- Floor of a 62 kg laboratory freeze dryer, between its castors and everything above.
- Datum: x = 0 centreline, y = 0 trap axis (rear positive), z = 0 underside; mm.
- M10 castors: (±180, -300), (±180, 125).
- Hollow posts 25 square, welded shut at both ends: (±210, -202), (±210, 230).
- Compressor, M6: x ±101.5, y -161 and -39.
- Condenser, M5, pushed in from the front: x ±140, y -346 and -284.
- Pipe-clip spacers, M4: (173, -235), (160.4, 40.4).
- Panels lie against x = ±228.8 and y = 248.8. M5 screws at z 35: y ±168; x 0 and ±180. Also at y -235, z 41.
- Front room: to y -368, corners bevelled from (±184, -368) to (±228, -316).
- Somebody leaning on the rear edge puts 530 N on each rear castor, mostly from the post behind it.
- Room air, 60% humidity; 300 a year.

One folded tray can link castors and posts and carry the cooling unit. It is mild steel S235, 3 mm thick, laser cut and bent.

- The side and rear walls stand 50 mm high. They take the panel screws and stiffen the floor. With the rear wheel trailing forward, the lever from post to wheel is 127 mm, so one wall alone sees about 530 x 127 / (3 x 50² / 6) = 54 MPa.
- The front lip is only 25 mm high, so the condenser passes over it with a lift of 22 mm.
- The floor's front corners are cut back to follow the bevel, and the corners between the walls stay open.
- The panel holes are 6.4 mm, for press-in M5 nuts, because nobody can hold a loose nut behind a closed panel. Compressor and condenser get press-in nuts too.
- A 4 mm hole under each post lets hot air out of the closed tube during welding.

The model, in CadQuery:

```python
"""Base."""

from math import copysign, cos, radians, sin, tan
import cadquery as cq

HALF_W = 230
HALF_D = 250
BASE_Z = 72
SKIN = 1.2
BASE_T = 3
NOSE = 120
BEVEL_DEPTH = 54
BEVEL_ANGLE = 40
SIDE_SCREWS = [(u, z) for u in (-168, 168) for z in (107, 687)]
CHEEK_SCREW_Y, CHEEK_SCREW_Z = -235, (113, 673)
REAR_SCREWS = [(u, z) for u in (-180, 0, 180) for z in (107, 687)]
CLEAR = {3: 3.4, 4: 4.5, 5: 5.5, 6: 6.6, 10: 11}
CLINCH = {4: (5.4, 7.9, 2), 5: (6.4, 8.7, 2), 6: (8.7, 11, 4)}  # shank, body, height
FACE_Y = -HALF_D - NOSE
BEVEL_Y = FACE_Y + BEVEL_DEPTH
FRAME_X, FRAME_Y = HALF_W - SKIN, HALF_D - SKIN
BASE_WALL = 50
LIP = 25
RELIEF = 2
BASE_LIP_HALF = 182
POST_VENT = 4
POSTS = [(x, y) for x in (-210, 210) for y in (-202, 230)]
CASTORS = [(-180, -300, -15), (180, -300, -160), (-180, 125, -80), (180, 125, -80)]  # a push of a fifth of its weight at the worktop doesn't tip it
SOCKET = 10
COMPRESSOR_Y = -100
COMPRESSOR_FEET = (203, 122)
CONDENSER_Y = -315
CONDENSER_FEET = (280, 62)
CONDENSER_OUT = (155, -275, 127)
DRIER_L = 100
CAPILLARY_R = 25
CAPILLARY_Y = 10
CLIP_REACH = 18
SIDE_FIXINGS = SIDE_SCREWS + [(CHEEK_SCREW_Y, z) for z in CHEEK_SCREW_Z]


def corners(size, centre=(0, 0)):
    return [(centre[0] + i * size[0] / 2, centre[1] + j * size[1] / 2) for i in (-1, 1) for j in (-1, 1)]


COMPRESSOR_BOLTS = corners(COMPRESSOR_FEET, (0, COMPRESSOR_Y))
CONDENSER_BOLTS = corners(CONDENSER_FEET, (0, CONDENSER_Y))
CAPILLARY_COIL = (CONDENSER_OUT[0] - CAPILLARY_R, CAPILLARY_Y)
CLIP_BOLTS = [
    (CONDENSER_OUT[0] + CLIP_REACH, CONDENSER_OUT[1] - SOCKET + DRIER_L / 2),
    (
        CAPILLARY_COIL[0] + (CAPILLARY_R + CLIP_REACH) * cos(radians(45)),
        CAPILLARY_COIL[1] + (CAPILLARY_R + CLIP_REACH) * sin(radians(45)),
    ),
]


def bent(plane, reach, height, t):
    """Section of a sheet that runs from the origin out to reach and bends up to height."""
    inner, bend = reach - copysign(t, reach), reach - copysign(2 * t, reach)
    return (
        plane.lineTo(bend, 0)
        .tangentArcPoint((reach, 2 * t), relative=False)
        .lineTo(reach, height)
        .lineTo(inner, height)
        .lineTo(inner, 2 * t)
        .tangentArcPoint((bend, t), relative=False)
        .lineTo(0, t)
        .close()
    )


side, rear, front = FRAME_X - 2 * BASE_T - RELIEF, FRAME_Y - 2 * BASE_T - RELIEF, FACE_Y + 4
shoulder, heel, toe = BEVEL_Y + 6, BEVEL_Y - 7, front + 2 * BASE_T + RELIEF

half = [(side - (heel - toe) * tan(radians(BEVEL_ANGLE)), toe), (side, heel), (side, shoulder)]
base = cq.Workplane("XY").polyline(half + [(-x, y) for x, y in half[::-1]]).close().extrude(BASE_T)
for reach in (-FRAME_X, FRAME_X):
    base = base.union(bent(cq.Workplane("XZ", origin=(0, rear, 0)), reach, BASE_WALL, BASE_T).extrude(rear - shoulder))
base = base.union(bent(cq.Workplane("YZ"), FRAME_Y, BASE_WALL, BASE_T).extrude(side, both=True))
base = base.union(bent(cq.Workplane("YZ"), front, LIP, BASE_T).extrude(BASE_LIP_HALF, both=True))

for places, d in (
    ([c[:2] for c in CASTORS], CLEAR[10]),
    (COMPRESSOR_BOLTS, CLINCH[6][0]),
    (CONDENSER_BOLTS, CLINCH[5][0]),
    (POSTS, POST_VENT),
    (CLIP_BOLTS, CLEAR[4]),
):
    base = base.cut(cq.Workplane("XY").pushPoints(places).circle(d / 2).extrude(BASE_T))

base = base.cut(
    cq.Workplane("YZ", origin=(0, 0, -BASE_Z))
    .pushPoints(SIDE_FIXINGS)
    .circle(CLINCH[5][0] / 2)
    .extrude(HALF_W + 5, both=True)
)
base = base.cut(
    cq.Workplane("XZ", origin=(0, HALF_D, -BASE_Z))
    .pushPoints(REAR_SCREWS)
    .circle(CLINCH[5][0] / 2)
    .extrude(5, both=True)
)

result = base
```
